This shaft takes torque from a reduction pulley and turns the main pulley of a belt slide. Datum is the main belt's middle; minus is the near side.

- Main pulley: -10 to 10, bore 12.025, key 4 x 4 x 16. A 0.5 mm spacer follows on the near side.
- Bearings, 12 bore: -20.5 to -10.5, and 12 to 22. Both are pressed on.
- Reduction pulley: 34.35 to 52.85, bore 10, key 3 x 3 x 16. It slides on last, from the far end. Two M5 set screws in its hub then hold it, one on the key and one on the shaft.
- A fixed cover lies at -24.

Peak torque is 1.8 N m, reversing. The main belt pulls with up to 420 N, and the reduction belt with 80 N the opposite way, at 39.85. Speed is up to 1,500 rpm. The near bearing must not creep off the shaft. Quantity: 1,000 a year.

Diameters fall toward the far end so that each piece passes over what lies beyond its seat: 12.006 at the bearings, an 11.6 neck, then a 9.98 stub. The step at 34.35 is the reduction pulley's stop.

A 15 mm collar, 2 long, separates main pulley and far bearing, so each bearing is pressed on from its own end. A circlip groove outside the near bearing keeps it there; the shaft ends at -23, 1 mm short of the cover.

The two belts together load the near bearing with up to about 276 N. At the main pulley that bends the shaft with 276 x 15.5 = 4,280 N mm. On the 9.5 mm circle beside the keyway this is 51 N/mm². In the stub, 1.8 N m on the 8.2 mm circle beside its keyway gives 17 N/mm² of shear. C45 is ample.

Turned, keyways milled, journals and stub ground. Each end has a 60° centre hole, 3 mm wide, with a 1.25 mm pilot, 3.2 mm deep in all. In a plain 90° cone a machine's 60° centre would touch only with its tip. Here it bears on the cone, and its tip, at most 2.6 mm deep, stays 0.6 mm clear of the pilot's bottom.

The model, in OpenSCAD:

```openscad
// Drive shaft.

$fn = 96;

LEAD_IN = 0.5;
MAIN_FACE = 17;
MAIN_FLANGE = 1.5;
LARGE_FACE = 11;
LARGE_BORE = 10;
SMALL_FACE = 10.3;
SMALL_FLANGE = 1.2;
STAGE_HUB_L = 7.5;  // both reduction pulleys
SMALL_HALF = SMALL_FACE / 2 + SMALL_FLANGE;
BEARING_BORE = 12;
BEARING_W = 10;
SHIM_T = 0.5;
// between the pulley and the far bearing, so that each bearing goes on from its own end
COLLAR_D = 15;
COLLAR_L = 2;
COLLAR_FROM = MAIN_FACE / 2 + MAIN_FLANGE;
// the bearings' faces, from the belt's middle
NEAR_IN = COLLAR_FROM + SHIM_T;
FAR_IN = COLLAR_FROM + COLLAR_L;
NEAR_OUT = NEAR_IN + BEARING_W;
FAR_OUT = FAR_IN + BEARING_W;
SHAFT_GROOVE_D = 11.5;
SHAFT_GROOVE_W = 1.1;
JOURNAL_D = BEARING_BORE + 0.006;
RELIEF_D = 11.4;
RELIEF_W = 1.1;
// 60 degree centre holes; the pilot clears the tip of a machine's centre
CENTRE_D = 3;
CENTRE_PILOT = 1.25;
CENTRE_DEEP = 3.2;
KEY_L = 16;
// DIN 6885 A: width, depth in the shaft
MAIN_KEY = [4, 2.5];
STAGE_KEY = [3, 1.8];
KEY_BACK = KEY_L / 2 + 1.5;  // middle of a reduction pulley's key, from its shaft's end
// the far bearing passes over both
NECK_D = 11.6;
STUB_D = LARGE_BORE - 0.02;
DRIVE_SHAFT_END = NEAR_OUT + 2.5;
HOUSING_FAR = 21;
MOTOR_COLLAR = 5;
STAGE_Y = HOUSING_FAR + MOTOR_COLLAR + STAGE_HUB_L + SMALL_HALF;  // the reduction belt's plane
STUB_FROM = STAGE_Y - LARGE_FACE / 2;
STUB_TO = STAGE_Y + LARGE_FACE / 2 + STAGE_HUB_L;

// Radius and z from the near end, over the collar with a relief on each side, to the far journal's lead-in.
function journals(near) =
    let (r = JOURNAL_D / 2, relief = RELIEF_D / 2, collar = COLLAR_D / 2)
    [
        [r - LEAD_IN, near],
        [r, near + LEAD_IN],
        [r, COLLAR_FROM - RELIEF_W],
        [relief, COLLAR_FROM - RELIEF_W],
        [relief, COLLAR_FROM],
        [collar, COLLAR_FROM],
        [collar, FAR_IN],
        [relief, FAR_IN],
        [relief, FAR_IN + RELIEF_W],
        [r, FAR_IN + RELIEF_W],
        [r, FAR_OUT - LEAD_IN]
    ];

// On the +x side of a shaft along z.
module shaft_keyway(key, shaft_d, z) {
    width = key[0];
    depth = key[1];
    translate([shaft_d / 2 - depth, 0, z])
        hull()
            for (side = [-1, 1])
                translate([0, 0, side * (KEY_L - width) / 2])
                    rotate([0, 90, 0])
                        cylinder(d = width, h = width);
}

// It has a centre hole in each end.
module turned_shaft(near, far_part) {
    far = far_part[len(far_part) - 1][1];
    centre = CENTRE_D / 2;
    pilot = CENTRE_PILOT / 2;
    cone = (centre - pilot) * sqrt(3);  // its depth, at 30 degrees to the axis
    difference() {
        rotate_extrude()
            polygon(concat(
                [[0, near + CENTRE_DEEP], [pilot, near + CENTRE_DEEP], [pilot, near + cone], [centre, near]],
                journals(near),
                far_part,
                [[centre, far], [pilot, far - cone], [pilot, far - CENTRE_DEEP], [0, far - CENTRE_DEEP]]
            ));
        shaft_keyway(MAIN_KEY, BEARING_BORE, 0);
    }
}

module retaining_groove() {
    translate([0, 0, -NEAR_OUT - SHAFT_GROOVE_W])
        linear_extrude(SHAFT_GROOVE_W)
            difference() {
                circle(d = COLLAR_D);
                circle(d = SHAFT_GROOVE_D);
            }
}

neck = NECK_D / 2;
r = STUB_D / 2;

difference() {
    turned_shaft(-DRIVE_SHAFT_END, [
        [neck, FAR_OUT],
        [neck, STUB_FROM],
        [r, STUB_FROM],
        [r, STUB_TO - LEAD_IN],
        [r - LEAD_IN, STUB_TO]
    ]);
    retaining_groove();
    shaft_keyway(STAGE_KEY, LARGE_BORE, STUB_TO - KEY_BACK);
}
```
